Under a drone's hull hang its battery, camera and cooling fan. We need the cover that encloses them, 50 a year.

Datum: the centre of the hull's lower rim, x forward, z up.

- The rim is a rounded square, 281 mm across, with 114 mm corner radii. Fixing points are M3 inserts in four blocks inside the rim, at x and y ±101.5, z -0.5.
- The battery with its straps and leads fills x -61 to 17, y -109 to 95, down to z -44. The battery leaves to the left behind a front 93 mm wide, centred at x -22, whose inner edge is at y 96. The cover stays on meanwhile.
- The camera's 42 mm lens points down at x 72 and ends at z -51. It floats on dampers and must not touch.
- A fan, 35 x 35 x 10 mm with M3 threads on a 29 mm square, draws 3 l/s from below, behind the battery. That air must get out again.
- Outdoors, up to 40 °C, in sun and light rain. In a hard landing the fan pulls with 8 N.

It is a large, thin, lightly loaded bowl, and 50 a year won't pay for a mould. So it is vacuum formed in ASA, which stands sunlight, over a raised tool, then routed and drilled. The formed wall is 1.15 mm.

The walls lean 12 degrees so that the bowl comes off its tool. The floor lies 50 mm below the flange's top, which clears the battery's straps. The flange follows the hull's rim and stands out 1.5 mm further at the rear as a finger grip.

The lens gets a 56 mm hole, 7 mm clear all round, which is also the air outlet: 1,080 mm² against 590 mm² in the four slots under the fan.

A 95 mm wide notch on the left leaves 1 mm round the battery's front. The four fixing holes are 4 mm, to allow for the formed part's tolerance.

CAD program (CadQuery, mm):

```python
"""Belly cover. Origin: the middle of its underside."""

from math import cos, radians, tan
import cadquery as cq

M3_CLEAR = 3.4
CORNER = 26.5
HULL_LEVEL = 168
HULL_HALF = 140.5
BELLY_LEVEL, BELLY_HALF, BELLY_DRAFT, BELLY_R, BELLY_WALL = 117.5, 110, 12, 12, 1.15
BELLY_LIP, FLANGE_R = 1.5, 2
FAN_X = -82.5
FAN_PITCH = 29
VENT_PITCH, VENT_LENGTHS, VENT_W, COVER_HOLE = 8, (21, 31, 31, 21), 6, 4
BLOCK_R = 106
BELLY_GAP = 0.5  # the flange seats on the blocks, clear of the hull's formed rim
BLOCK_LEVEL = HULL_LEVEL - BELLY_GAP
BELLY_H = BLOCK_LEVEL - BELLY_LEVEL
PACK_X = -22
MOUTH_Y = 96
MOUTH_PLAY = 1
MOUTH_R = 5.5
FRONT_HALF = 46.5
PULL_END = 164
CAMERA_X = 72
LENS_HOLE = 56


def corners(dx, dy, x=0):
    return [(x + i * dx / 2, j * dy / 2) for i in (-1, 1) for j in (-1, 1)]


FAN_SCREWS = corners(FAN_PITCH, FAN_PITCH, FAN_X)
BLOCK_XY = CORNER + BLOCK_R * cos(radians(45))
COVER_SCREWS = corners(2 * BLOCK_XY, 2 * BLOCK_XY)


def rounded_square(half, z=0, flat=CORNER):
    outline = cq.Sketch().rect(2 * half, 2 * half).vertices().fillet(half - flat)
    return outline.moved(cq.Location(cq.Vector(0, 0, z)))


def belly_form(inset, brim):
    """The bowl's outside (inset 0) or inside as a solid, under a flat brim of that half width."""
    rim = BELLY_H - BELLY_WALL + inset
    bottom = BELLY_HALF - inset * tan(radians(45 - BELLY_DRAFT / 2))
    top = bottom + (rim - inset) * tan(radians(BELLY_DRAFT))
    bowl = (
        cq.Workplane("XY")
        .placeSketch(rounded_square(bottom, inset), rounded_square(top, rim))
        .loft(ruled=True)
        .faces("<Z")
        .edges()
        .fillet(BELLY_R - inset)
    )
    flange = cq.Workplane("XY").placeSketch(rounded_square(brim, rim)).extrude(10)
    mouth = cq.selectors.BoxSelector(
        (1 - brim, 1 - brim, rim - 0.1), (brim - 1, brim - 1, rim + 0.1), boundingbox=True
    )
    return bowl.union(flange).edges(mouth).fillet(FLANGE_R + inset)


def belly_outline(height):
    """The flange follows the hull, and stands out at the rear as a finger grip."""
    return (
        cq.Workplane("XY", origin=(-BELLY_LIP / 2, 0, 0))
        .rect(2 * HULL_HALF + BELLY_LIP, 2 * HULL_HALF)
        .extrude(height)
        .edges("|Z")
        .fillet(HULL_HALF - CORNER)
    )


def drawer_plan(grow, height):
    """What the drawer's front takes of the belly, seen from above."""
    length = PULL_END - MOUTH_Y
    return (
        cq.Workplane("XY", origin=(PACK_X, MOUTH_Y - grow + length / 2, 0))
        .rect(2 * (FRONT_HALF + grow), length)
        .extrude(height)
        .edges("|Z")
        .fillet(MOUTH_R + grow)
    )


VENTS = [(FAN_X + (k - (len(VENT_LENGTHS) - 1) / 2) * VENT_PITCH, length) for k, length in enumerate(VENT_LENGTHS)]

cover = (
    belly_form(0, HULL_HALF + 10)
    .cut(belly_form(BELLY_WALL, HULL_HALF + 20))
    .intersect(belly_outline(BELLY_H + 1))
)

cover = cover.cut(cq.Workplane("XY").center(CAMERA_X, 0).circle(LENS_HOLE / 2).extrude(2 * BELLY_WALL))
for x, length in VENTS:
    cover = cover.cut(cq.Workplane("XY").center(x, 0).slot2D(length, VENT_W, 90).extrude(2 * BELLY_WALL))
cover = cover.cut(cq.Workplane("XY").pushPoints(FAN_SCREWS).circle(M3_CLEAR / 2).extrude(2 * BELLY_WALL))

cover = cover.cut(drawer_plan(MOUTH_PLAY, BELLY_H))
cover = cover.cut(
    cq.Workplane("XY", origin=(0, 0, BELLY_H)).pushPoints(COVER_SCREWS).circle(COVER_HOLE / 2).extrude(-BELLY_WALL)
)

result = cover
```
